An indoor serving robot carries its right driven wheel on a trailing arm, ten a year, measured here from the axle's centre on the arm's inboard face. Two 15 × 35 × 11 mm bearings, 6 mm apart, start 3 mm outboard, the wheel hub turns from 37 mm outboard, and a gearbox meets the inboard face with a 55 × 2.8 mm spigot and four M6 threads at 45 degrees on a 65 mm circle; the arm swings on a 12 mm pin 120 mm ahead and 13 mm up, in two flanged bushes (16 mm outside, 14 mm plus a 2 mm flange) in a 38.4 mm fork centred 17 mm outboard and closed 20 mm ahead of the pin. A 24 mm spring and a stop press down 35 mm above the axle, round an 8 mm upright rod 62 mm behind it and 17 mm outboard; the arm must droop 5.1 degrees on to a pad 4 mm above axle level, and the tyre may push up with 540 N.

The arm needs bearing, gearbox and pivot seats true to each other, so I mill it from 6061-T6 in three set-ups.

Its 34 mm thickness comes from the bearings: 3 mm for the spigot, 28 for the pair and their gap, and a 3 mm lip with a 30 mm bore that holds them in. With two bush flanges it leaves 0.4 mm of play in the fork. The gearbox screws enter from outboard. Their heads sink into 7 mm counterbores, clear of the hub.

Behind the axle the arm thins to a 14 mm tail. Its top is the 35 mm spring seat, and its underside, 21 mm above the axle, leaves the room to droop. At the stop the tail takes 540 × 120 / 182 = 356 N. Over the 27 mm to its root that is about 9 MPa, so room sets this size, not strength. The 12 mm hole leaves 2 mm round the rod, because the arm tilts as it droops. The inner corners have a 7 mm radius for the cutter.

The part in FreeCAD (millimetres):

```python
"""Right wheel carrier."""

import math
import FreeCAD as App
import Part
from FreeCAD import Vector

CLEAR = {2.5: 2.9, 3: 3.4, 4: 4.5, 5: 5.5, 6: 6.6, 8: 9}  # ISO 273 clearance holes
LEAD_IN = 0.5
WHEEL_R = 75
CARRIER_T = 34
KEEL = 35
CARRIER_R = 7
PIVOT_Y, PIVOT_Z, NOSE, NOSE_R = -120, 88, 16, 12  # each carrier trails from a pivot above its axle, so that driving presses the wheel down and braking eases it
TAIL_END, TAIL_T, TAIL_HOLE = 76, 14, 12
WHEEL_BEARING = (15, 35, 11, 21.4)  # 6202: bore, outside, width, inner ring
SPACER_L = 6
LIP_D = 30
SPIGOT_D = 55
SPIGOT_H = 3
GEARBOX_PCD = 65
COUNTERBORE = (11, 7)  # for M6 cap screws
BEARING_END = SPIGOT_H + 2 * WHEEL_BEARING[2] + SPACER_L
BUSH_D = 16
ROD_Y = 62


def circle_of(diameter, count=4, start=45):
    return [(diameter / 2 * math.cos(a), diameter / 2 * math.sin(a)) for a in (math.radians(start + k * 360 / count) for k in range(count))]


PIVOT_AT = (PIVOT_Y, PIVOT_Z - WHEEL_R)  # on the left carrier


def rod(diameter, z0, z1, at=(0, 0)):
    """A cylinder along z, to add or to cut with."""
    return Part.makeCylinder(diameter / 2, abs(z1 - z0), Vector(*at, min(z0, z1)))


def round_part(profile):
    """A turned solid from its profile of (diameter, z)."""
    points = [Vector(d / 2, 0, z) for d, z in profile]
    face = Part.Face(Part.makePolygon(points + points[:1]))
    return face.revolve(Vector(0, 0, 0), Vector(0, 0, 1), 360)


def round_corners(plate, radius, *xs):
    """Round the upright edges of a plate that stand at any of xs."""
    edges = [e for e in plate.Edges
             if abs(e.CenterOfMass.z - CARRIER_T / 2) < 0.01
             and any(abs(e.CenterOfMass.x - x) < 0.01 for x in xs)]
    return plate.makeFillet(radius, edges)


def carrier_arm():
    """The left swing arm: nose, keel round the axle, and tail."""
    nose, under = PIVOT_AT[0] - NOSE, PIVOT_AT[1] - NOSE
    outline = [(nose, under), (-KEEL, under), (-KEEL, -KEEL), (KEEL, -KEEL), (KEEL, KEEL - TAIL_T),
               (TAIL_END, KEEL - TAIL_T), (TAIL_END, KEEL), (nose, KEEL)]
    points = [Vector(x, y, 0) for x, y in outline]
    arm = Part.Face(Part.makePolygon(points + points[:1])).extrude(Vector(0, 0, CARRIER_T))
    arm = round_corners(arm, CARRIER_R, -KEEL, KEEL)
    arm = round_corners(arm, NOSE_R, nose)
    return round_corners(arm, 2, TAIL_END)


def make_left_wheel_carrier():
    seat, c = WHEEL_BEARING[1], LEAD_IN
    part = carrier_arm()
    part = part.cut([rod(CLEAR[6], 0, CARRIER_T, at) for at in circle_of(GEARBOX_PCD)])
    part = part.cut(rod(BUSH_D, 0, CARRIER_T, PIVOT_AT))
    part = part.cut(round_part([(0, 0), (SPIGOT_D + 2 * c, 0), (SPIGOT_D, c), (SPIGOT_D, SPIGOT_H), (seat + 2 * c, SPIGOT_H), (seat, SPIGOT_H + c),
                                (seat, BEARING_END), (LIP_D, BEARING_END), (LIP_D, CARRIER_T), (0, CARRIER_T)]))
    part = part.cut([rod(COUNTERBORE[0], CARRIER_T - COUNTERBORE[1], CARRIER_T, at) for at in circle_of(GEARBOX_PCD)])
    return part.cut(Part.makeCylinder(TAIL_HOLE / 2, TAIL_T, Vector(ROD_Y, KEEL - TAIL_T, CARRIER_T / 2), Vector(0, 1, 0)))


result = make_left_wheel_carrier().mirror(Vector(0, 0, 0), Vector(1, 0, 0))
Part.show(result)
```
